Rain must stay out of the control box on a crane's column, and this part is the box's floor. From the middle of its front edge, x runs back. A bracket below has M6 threads at x = 40 and 150 on the centre line. The circuit board stands on six pressed-in standoffs, for 4.2 mm holes, at x = 22, 112 and 202, 39 mm to each side. Three M16 cable glands, with locknuts 22 mm across flats, come up from below behind x = 207, where the board ends. The steel cover is 255 mm long and 104 mm wide inside. It presses a foam gasket onto our part and is held by M4 screws from below at x = 8.5 and 246.5, 40 mm to each side. Cover and fittings weigh about 3 kg. Sixty are needed a year.

Everything hangs on this floor, and the gasket needs it flat, so it is a plain plate without folds: 3 mm S235, laser-cut and painted.

It is 255 mm long, so that the cover's end walls land on it and limit how far the foam is squeezed. It is 103.4 mm wide, which leaves 0.3 mm on each side inside the cover.

The holes are 6.6 mm for the bracket, 4.5 mm for the cover's screws and 4.2 mm for the standoffs. The three gland holes are 16.2 mm, in a row at x = 226 with 27 mm between them. A locknut measures about 25.4 mm over its corners, so neighbours clear each other and the nuts stay 6 mm behind the board. Their cables enter from below, where rain does not run in.

The part in build123d (millimetres):

```python
"""Box base. The origin of all the box's pieces is the middle of its lower front edge."""

from build123d import *

BOX = (255, 108, 97)
BOX_T = 2
BOX_BASE_T = 3
BOX_BOLTS = [(40, 0), (150, 0)]
BOX_SCREWS = [(x, y) for x in (8.5, BOX[0] - 8.5) for y in (-40, 40)]  # from below
BOX_GLANDS = [(226, y) for y in (-27, 0, 27)]
BOARD_X = 112
STANDOFF_D = 4.2
BOARD_HOLES = [(x, y) for x in (-90, 0, 90) for y in (-39, 39)]
CLEAR = {3: 3.4, 4: 4.5, 5: 5.5, 6: 6.6, 8: 9, 10: 11, 12: 13.5}  # clearance holes, ISO 273
UP = (Align.CENTER, Align.CENTER, Align.MIN)


def outline(points):
    """A polygon. A third number rounds that corner, or chamfers it if negative."""
    corners = [p[:2] for p in points]
    if sum(a[0] * b[1] - a[1] * b[0] for a, b in zip(corners, corners[1:] + corners[:1])) < 0:
        corners.reverse()
    with BuildSketch() as shape:
        Polygon(*corners, align=None)
        for x, y, size in (p for p in points if len(p) == 3 and p[2]):
            (fillet if size > 0 else chamfer)(shape.vertices().sort_by_distance((x, y, 0))[0], abs(size))
    return shape.sketch


def plate(points, t, holes=()):
    """A flat piece with round holes (x, y, d)."""
    with BuildPart() as piece:
        extrude(outline(points), t)
        for x, y, d in holes:
            with Locations((x, y)):
                Cylinder(d / 2, t, align=UP, mode=Mode.SUBTRACT)
    return piece.part


length, half = BOX[0], BOX[1] / 2 - BOX_T - 0.3
holes = [(x, y, d) for spots, d in ((BOX_BOLTS, CLEAR[6]), (BOX_GLANDS, 16.2), (BOX_SCREWS, CLEAR[4]), ([(BOARD_X + x, y) for x, y in BOARD_HOLES], STANDOFF_D)) for x, y in spots]

result = plate([(0, -half), (length, -half), (length, half), (0, half)], BOX_BASE_T, holes)
```
